Design the gripping plate of a height lock. It hangs on a smooth, zinc-plated 7 mm rod and must stop the rod one way, at any point, yet let it slip the other way.

The datum is the underside of a fixed steel web. The plate's upper end stands in a slot in that web, 29 mm wide and 3 mm long along the rod, and rocks on the slot's edge. The rod's centre is 15.5 mm below a sheet that lies 3 mm above the datum. A light spring round the rod, 9.6 mm across, tilts the plate. To release, a 2 mm thick hook, 7.5 mm beside the rod's centre, pushes the plate's lower end back; 21.5 mm below the datum it reaches 0.5 mm past square.

The rod pulls with up to 590 N. Count on a friction coefficient of 0.15 at most. Annual need: 150,000.

The grip must come from the load itself, so the plate jams by tilting. The hole is reamed to 7.17 mm and countersunk from both sides, which leaves a land 1.4 mm long. The plate tilts 5.6° before both edges of the land bite. They are then 2.1 mm apart along the rod. With an arm of 12.5 mm from rocking line to rod, it locks from a friction coefficient of 2.1/(2 × 12.5) = 0.084, well under 0.15.

It is stamped from 2 mm C45, 28 mm wide, which leaves 0.5 mm on each side in the slot. At the hole's upper edge it bends with 590 × 8.9 / 18.7 mm³ = 281 MPa. It is hardened so that the land keeps its edges, but tempered to 280–320 HV, since the zinc bath can make harder steel brittle and let it crack under load. Then it is zinc plated.

The head stands 2.3 mm above the rocking line and stays under the sheet. The tail reaches 21.5 mm below, where the hook pushes with the longest lever.

CAD program (OpenSCAD, mm):

```openscad
// Lock plate, drawn lying flat: in use +Y points up and Z runs along the rod.
//
// Its origin is the line on which it rocks, level with the web's underside.

$fn = 96;

RAIL_T = 0.6;
AXLE_DEPTH = 24;
CROSS_T = 1.2;
SINK_H = 1.2;
ROD_D = 7;
EYE_R = 8.5;
PLATE_W = 28;
PLATE_T = 2;
PLATE_HEAD = 2.3;
PLATE_TAIL = 21.5;
PLATE_R = 1;
PLATE_HOLE = 7.17;  // 9/32 inch oversize reamer
PLATE_LAND = 1.4;  // the land between its two countersinks bites
ROD_DEPTH = AXLE_DEPTH - EYE_R;
PLATE_DEPTH = RAIL_T + CROSS_T + SINK_H;
TILT = acos(ROD_D / norm([PLATE_HOLE, PLATE_LAND])) - atan2(PLATE_LAND, PLATE_HOLE);  // both edges of the land bite
BITE = (ROD_DEPTH - PLATE_DEPTH - PLATE_T / 2 * sin(TILT)) / cos(TILT);

eps = 0.01;

// Rod hole with a 45 degree countersink at each face
module rod_hole() {
    r = PLATE_HOLE / 2;
    sink = (PLATE_T - PLATE_LAND) / 2;
    rotate_extrude()
        polygon([
            [0, -PLATE_T - eps],
            [r + sink + eps, -PLATE_T - eps],
            [r, -PLATE_T + sink],
            [r, -sink],
            [r + sink + eps, eps],
            [0, eps]
        ]);
}

module plate() {
    difference() {
        translate([0, (PLATE_HEAD - PLATE_TAIL) / 2, -PLATE_T])
            linear_extrude(height = PLATE_T)
                offset(r = PLATE_R)
                    offset(delta = -PLATE_R)
                        square([PLATE_W, PLATE_HEAD + PLATE_TAIL], center = true);
        translate([0, -BITE, 0])
            rod_hole();
    }
}

plate();
```
